A drone's vision computer gives off 12 W inside a closed nose, in outside air of up to 45 °C, and this piece passes the heat to a fan's air stream. The processor module's flat face looks down and measures 68 by 42 mm. A 30 mm fan blows up at it from 11 mm below, its centre 10 mm off the module's centre along the long side and 1 mm across. It draws only outside air, through a grille in the nose's floor, and louvres let the air out again. Two screws hold the fan at opposite corners, and their heads stand 2.5 mm above it, below the module. Only its own weight loads the joint, at up to 6 g in a landing. The yearly need is 200.

Air comes up from the fan and has to turn and leave sideways, so open-ended channels suit it. A finned profile in 6063-T6, sawn to 56 mm, gives them without any machining, and at 200 a year stock profile is the simple choice.

The piece is 37.2 mm wide, inside the module's face. At 8 mm height it leaves 3 mm above the fan for the air to spread. Over the fan's two screw heads only 0.5 mm is left, and the thermal tape lowers the fins by its own thickness, so the tape may be 0.25 mm thick at most. The base is 2 mm thick. Nine fins, each 1.2 mm thick and 6 mm tall, leave gaps of 3.3 mm.

The surface in the air is about 8,300 mm². With an assumed 40 W/m²K from the fan, 12 W raises it by 12 / (40 × 0.0083) = 36 K, to about 81 °C on the hottest day. That needs a test with the processor at full load.

At about 21 g, 6 g of shock pulls with 1.2 N, which thermal tape over the whole base holds easily. So there are no holes or lugs.

The model, in CadQuery:

```python
"""Heat sink."""

import cadquery as cq

SINK_L = 56
SINK_W = 37.2
SINK_H = 8
SINK_BASE = 2
SINK_FIN = 1.2
SINK_FINS = 9


def sink_outline():
    pitch = (SINK_W - SINK_FIN) / (SINK_FINS - 1)
    corners = [(-SINK_W / 2, 0)]
    for k in range(SINK_FINS):
        y = k * pitch - SINK_W / 2
        corners += [(y, -SINK_BASE), (y, -SINK_H), (y + SINK_FIN, -SINK_H), (y + SINK_FIN, -SINK_BASE)]
    return [corners[0], *corners[2:-1], (SINK_W / 2, 0)]


result = cq.Workplane("YZ").polyline(sink_outline()).close().extrude(SINK_L / 2, both=True)
```
